A small motor, 2 mN m at stall and 24,000 rpm, needs a pinion on its shaft to drive the first wheel of a servo's gear train. From the motor's front face, the 1.00 mm shaft stands out 2.5 mm, with a straight knurl 1.02 mm over its crests between 1.0 and 2.1 mm, and the motor's nose takes up the first 0.6 mm. The steel wheel has 47 teeth of module 0.2 (20°, shift -0.5), lies from 1.6 to 2.4 mm and is 5.6 mm from the shaft; it should turn about 5.2 times slower. The motor is fitted with the pinion already on, through a hole 2.97 mm across at its narrowest, and a fixed roof lies at 2.7 mm. The maker fits 200,000 a year.

Nine teeth of module 0.2 give 47 / 9 = 5.2:1. A profile shift of +0.5 avoids undercut at so few teeth and closes the mesh at 5.6 mm. The tip circle is 2.37 mm, so the pinion passes the hole with its motor.

The section is the same along its whole length, so it is cut from drawn brass pinion rod: drilled, parted off at 1.5 mm and broached. No teeth have to be cut one piece at a time.

Only 0.25 mm of brass lies between bore and tooth root. A heavy press fit could split it. The bore is therefore broached to the shaft's 1.00 mm, and just the knurl's crests bite, 0.01 mm a side. A small chamfer leads it onto the shaft. Pressed flush with the shaft's end, it spans 1.0 to 2.5 mm and covers the wheel with room at both faces.

The model, in OpenSCAD:

```openscad
// Motor pinion. z = 0 is its chamfered end, 1.0 mm out from the motor's front face; +Z runs toward the shaft's end.

$fn = 96;

TOOTH_MODULE = 0.2;
COUNT = 9;
SHIFT = 0.5;
TIP_D = 2.37;
FACE = 1.5;
PRESSURE_ANGLE = 20;
LEAD_IN = 0.1;
SHAFT_D = 1;

ARC_STEPS = 8;
eps = 0.01;

function polar(radius, angle) = radius * [cos(angle), sin(angle)];

function root_d() = TOOTH_MODULE * (COUNT - 2.5 + 2 * SHIFT);

function degrees(radians) = radians * 180 / PI;

// Arc from a through b to c, less than a half turn; c itself is left to the next piece of the outline.
function arc(a, b, c) =
    let (
        u = b - a,
        v = c - a,
        d = 2 * (u.x * v.y - u.y * v.x),
        centre = a + [v.y * (u * u) - u.y * (v * v), u.x * (v * v) - v.x * (u * u)] / d,
        p = a - centre,
        q = c - centre,
        start = atan2(p.y, p.x),
        sweep = atan2(p.x * q.y - p.y * q.x, p * q)
    )
    [for (i = [0 : ARC_STEPS - 1]) centre + polar(norm(p), start + sweep * i / ARC_STEPS)];

// Involute teeth, the first on +X; each flank is two arcs through five points of the involute, and radial below the base circle.
module toothed_outline() {
    pitch_r = TOOTH_MODULE * COUNT / 2;
    base_r = pitch_r * cos(PRESSURE_ANGLE);
    root_r = root_d() / 2;
    tip_r = TIP_D / 2;
    thickness = TOOTH_MODULE * (PI / 2 + 2 * SHIFT * tan(PRESSURE_ANGLE));
    pitch = 360 / COUNT;

    function half_angle(r) =
        let (at = acos(base_r / r))
        degrees(thickness / (2 * pitch_r) + tan(PRESSURE_ANGLE) - tan(at)) - PRESSURE_ANGLE + at;

    flank = [
        for (share = [0, 0.15, 0.35, 0.65, 1])
            let (r = base_r + (tip_r - base_r) * share)
            [r, half_angle(r)]
    ];
    foot = flank[0][1];

    polygon([
        for (k = [0 : COUNT - 1])
            let (
                middle = k * pitch,
                up = [for (f = flank) polar(f[0], middle - f[1])],
                down = [for (f = flank) polar(f[0], middle + f[1])]
            )
            each concat(
                [polar(root_r, middle - foot)],
                arc(up[0], up[1], up[2]),
                arc(up[2], up[3], up[4]),
                arc(up[4], polar(tip_r, middle), down[4]),
                arc(down[4], down[3], down[2]),
                arc(down[2], down[1], down[0]),
                [down[0]],
                arc(
                    polar(root_r, middle + foot),
                    polar(root_r, middle + pitch / 2),
                    polar(root_r, middle + pitch - foot)
                )
            )
    ]);
}

difference() {
    linear_extrude(FACE) toothed_outline();
    translate([0, 0, -eps])
        cylinder(d = SHAFT_D, h = FACE + 2 * eps);
    translate([0, 0, -eps])
        cylinder(r1 = SHAFT_D / 2 + LEAD_IN + eps, r2 = SHAFT_D / 2 - eps, h = LEAD_IN + 2 * eps);
}
```
